- Carries the air cylinder that shuttles inserts to a robot, its end stop and a lid.
- Datum on the support plate's top: x across, y along the stroke, z up; mm.
- Support plate: under y = -28 to 72. From below, M6 screws at y = 17 and 55 and 5 mm pins at y = 6 and 66, all at x = 10.
- Corner bracket on the face x = 0: M6 at y = 17 and 47, z = 38.
- Cylinder on the face x = 20: M5 at y = 8 and 25, z = 27.5; its body spans z = 5 to 50.
- Stop block on the same face: M5 at y = 93, z = 14.5 and 40.5.
- Lid at z = 84, over y = 32 to 137: M5 at y = 69 and 121.
- Load: 113 N along y at z = 27.5, every 3 seconds.
- 100 a year.

Cylinder and stop must keep their places to each other, so one plate holds both. It is milled from 6061 and is 20 mm thick, the distance between its two mounting faces.

The plate is 137 mm long, to the lid's far end, and stands out 65 mm beyond the support plate. Behind y = 32 it rises to 84 mm for the lid. In front it has to back only the cylinder, whose top is at 50 mm, so it stops at 52 mm. The inner corner has an 8.5 mm radius for the cutter.

Blind threads enter from both faces and overlap in depth. Bracket and cylinder holes are set at least 13 mm apart, centre to centre, so they never meet.

The two pins, 60 mm apart, take the 113 N and bring the upright back to its place after service. Their holes are reamed together with the support plate's.

The model, in CadQuery:

```python
"""Upright."""

import cadquery as cq

PITCH = {3: 0.5, 4: 0.7, 5: 0.8, 6: 1, 8: 1.25}
TAP_DRILL = {3: 2.5, 4: 3.3, 5: 4.2, 6: 5, 8: 6.8}
DOWEL_D = 5
DOWEL_DEEP = 11
PROFILE = 30
SUPPORT_Z = 240
GUSSET_HOLE = 38
UPRIGHT_X, UPRIGHT_T, UPRIGHT_Y, UPRIGHT_TOP, UPRIGHT_STEP = 456, 20, (118, 255), 324, (150, 292)
UPRIGHT_GUSSET_Y = 150
UPRIGHT_SCREWS, UPRIGHT_DOWELS = (135, 173), (124, 184)  # from below
LID_SCREWS = (187, 239)
CYLINDER_T = 22
CYLINDER_AT = (UPRIGHT_X + UPRIGHT_T + CYLINDER_T / 2, 150, 267.5)  # the middle of its nose
CYLINDER_SCREWS = (-24, -7)
STEP_R = 8.5
STOP_Y = 205
STOP_T = 12
STOP_SCREW = 13
UP = (0, 0, 1)
DOWN = (0, 0, -1)
RIGHT = (1, 0, 0)
LEFT = (-1, 0, 0)


def spot(point, way=UP):
    """A place on a face that looks this way."""
    return cq.Workplane(cq.Plane(origin=point, normal=way))


def drilled(body, way, points, diameter, depth):
    for p in points:
        body = body.cut(spot(p, way).circle(diameter / 2).extrude(-depth))
    return body


def tapped(body, way, points, size, depth):
    """A blind thread, and the tap drill's hole two pitches beyond it."""
    body = drilled(body, way, points, size, depth)
    return drilled(body, way, points, TAP_DRILL[size], depth + 2 * PITCH[size])


def gusset_holes(x, y):
    return [(x - GUSSET_HOLE, y + s * PROFILE / 2) for s in (-1, 1)]


HIGH_GUSSET = (UPRIGHT_X, UPRIGHT_GUSSET_Y)
STOP_SCREWS = [(STOP_Y + STOP_T / 2, CYLINDER_AT[2] + s * STOP_SCREW) for s in (-1, 1)]

(front, back), (step_y, step_z) = UPRIGHT_Y, UPRIGHT_STEP
plate = (
    cq.Workplane("YZ")
    .polyline([(front, SUPPORT_Z), (back, SUPPORT_Z), (back, UPRIGHT_TOP), (step_y, UPRIGHT_TOP), (step_y, step_z), (front, step_z)])
    .close()
    .extrude(UPRIGHT_T)
    .edges(cq.selectors.NearestToPointSelector((UPRIGHT_T / 2, step_y, step_z)))
    .fillet(STEP_R)
)
plate = tapped(plate, DOWN, [(UPRIGHT_T / 2, y, SUPPORT_Z) for y in UPRIGHT_SCREWS], 6, 12)
plate = drilled(plate, DOWN, [(UPRIGHT_T / 2, y, SUPPORT_Z) for y in UPRIGHT_DOWELS], DOWEL_D, DOWEL_DEEP)
plate = tapped(plate, UP, [(UPRIGHT_T / 2, y, UPRIGHT_TOP) for y in LID_SCREWS], 5, 12)
plate = tapped(plate, LEFT, [(0, y, SUPPORT_Z + GUSSET_HOLE) for _, y in gusset_holes(*HIGH_GUSSET)], 6, 12)
plate = tapped(plate, RIGHT, [(UPRIGHT_T, CYLINDER_AT[1] + y, CYLINDER_AT[2]) for y in CYLINDER_SCREWS] + [(UPRIGHT_T, *p) for p in STOP_SCREWS], 5, 11)

# set out in the station's sizes, then moved to the piece's own origin
result = plate.translate((0, -front, -SUPPORT_Z))
```
